The sensor frame in a van's nose would shake against the cargo box behind it, so four of these parts hold the two together near their outer edges. Each joins the rear face of an aluminium upright, 30 mm wide and centred 560 from the van's middle, to an M8 screw that comes forward out of the box at 606. Between the upright's rear face and the box there are 23.8 mm, of which a rubber washer, 30 across and 4 thick, takes its share. Allow 0.5 kN fore and aft on each part, in damp air behind the covers; the yearly need is 1,200.

What fills the gap is a plain block: 20 mm thick, which with the 4 mm washer squeezes the rubber by 0.2 mm before the screw is tightened.

I saw it from 40 x 20 flat bar in 6061-T6, so that it can be welded to the aluminium upright. It is 76 long. One end is flush with the upright's inner edge, for a full 30 mm of seat, and the other reaches 15 beyond the screw, so the whole rubber washer is backed.

The screw stands 31 mm outside the upright. There 0.5 kN bends the block by 15.5 N m, or 6 MPa, so strength doesn't set its thickness. The thickness does give the M8 thread 20 mm of depth, which suits aluminium. The thread goes right through, drilled and tapped in a jig 23 mm from the block's middle. Tumbling breaks the edges.

CAD program (build123d, mm):

```python
"""Mast tie, from the middle of its face on the upright, 583 from the van's middle: x runs outward, z back toward the box."""

from build123d import *

BOX_X = 626
BOX_TUBE = (40, 40, 2, 1)
MAST_TIE = (76, 40, 20)
MAST_TIE_X = 583
TUBE_X = BOX_X - BOX_TUBE[0] / 2
size = MAST_TIE[:2]
t = MAST_TIE[2]
holes = [(TUBE_X - MAST_TIE_X, 0, 8)]
corner = 0

with BuildPart() as piece:
    with BuildSketch():
        RectangleRounded(*size, corner) if corner else Rectangle(*size)
        for x, y, d in holes:
            with Locations((x, y)):
                Circle(d / 2, mode=Mode.SUBTRACT)
    extrude(amount=t)

result = piece.part
```
